Each wheel of a rail shuttle turns in a cartridge that is bolted to the side frame from outside. This piece is the cartridge's body.
- Datum: frame's outer face z 0, outward positive, on the wheel's axis; mm.
- Frame: 10 thick, bore 62, four M6 threads on a 74 circle.
- Bearings: two sealed 6205 (25 x 52 x 15) side by side, from z -27 to 3. They go in from the inner end.
- The wheel's web turns at z 17, and its rim starts at radius 57. The axle's 44 mm flange turns from z 7 outward.
- A shaft coupling begins at z -34.
- Wheel load 613 N at z 19, when the shuttle stands on two wheels.
- Dry hall, 5 to 45 °C.
- Four per shuttle: 1,200 a year.

The wheel overhangs, so the outer bearing carries 613 × 38.5/15 = 1,570 N. What matters is that seat, spigot and flange face are true to each other. I turn all three from 6061 in one chucking.

The seat is 51.98 mm, a 0.02 mm press. Aluminium grows more than the steel ring, by 52 × 11e-6 × 25 = 0.014 mm at 45 °C, so a ring of full size is still held when hot. But a ring may be 0.013 mm small, and an N7 seat may come out at 51.991 mm: that pair has 0.004 mm of play at 20 °C and 0.018 mm at 45 °C. This does no harm, since the wheel's load stands still on the outer ring and doesn't make it creep.

A shoulder with a 46 mm bore stops the bearings on the outside and clears the axle. A circlip groove holds them on the inside, and the body ends at z -33, just short of the coupling. The spigot has 0.04 mm of play in the frame. The flange is 86 mm across and 7 mm thick, so M6 cap heads end at z 13, 4 mm under the turning wheel.

The model, in CadQuery:

```python
"""Bearing housing."""

import cadquery as cq

CLEAR = {2: 2.4, 3: 3.4, 4: 4.5, 5: 5.5, 6: 6.6, 8: 9}
TIGHT = 0.01  # a k6 journal over its bearing's bore; an N7 seat is twice that under the outer ring
HUB_X = 323
HOUSING_D, HOUSING_BOLT_R, HOUSING_FLANGE_T = 62, 37, 7
BEARINGS = {"6205": (25, 33.6, 52, 15), "6000": (10, 15.1, 26, 8)}
WHEEL_BEARING_X = 279
PLATE = 10
FRAME_X = 296
FRAME_OUT = FRAME_X + PLATE

WHEEL_SEAT = (WHEEL_BEARING_X - HUB_X, WHEEL_BEARING_X - HUB_X + 2 * BEARINGS["6205"][3])
HOUSING_SEAT_R = BEARINGS["6205"][2] / 2 - TIGHT

HOUSING_SEAT = tuple(z + HUB_X - FRAME_OUT for z in WHEEL_SEAT)
HOUSING_END, HOUSING_FLANGE_R, HOUSING_GROOVE = HOUSING_SEAT[0] - 6, 43, (27.5, HOUSING_SEAT[0] - 2.15, HOUSING_SEAT[0])  # DIN 472 groove
HOUSING_OUTSIDE = [(30.2, HOUSING_END), (HOUSING_D / 2 - 0.02, HOUSING_END + 0.8), (HOUSING_D / 2 - 0.02, 0), (HOUSING_FLANGE_R - 0.5, 0), (HOUSING_FLANGE_R, 0.5), (HOUSING_FLANGE_R, HOUSING_FLANGE_T)]
HOUSING_INSIDE = [(26.8, HOUSING_END), (HOUSING_SEAT_R, HOUSING_END + 1.4), (HOUSING_SEAT_R, HOUSING_SEAT[1]), (23, HOUSING_SEAT[1]), (23, HOUSING_FLANGE_T)]

groove_r, groove_z0, groove_z1 = HOUSING_GROOVE
groove = cq.Workplane("XY", origin=(0, 0, groove_z0)).circle(groove_r).extrude(groove_z1 - groove_z0)

result = (
    cq.Workplane("XZ")
    .polyline([*HOUSING_OUTSIDE, *HOUSING_INSIDE[::-1]])
    .close()
    .revolve(360, (0, 0, 0), (0, 1, 0))
    .faces(">Z")
    .workplane(origin=(0, 0, 0))
    .polarArray(HOUSING_BOLT_R, 45, 360, 4)
    .hole(CLEAR[6])
    .cut(groove)
)
```
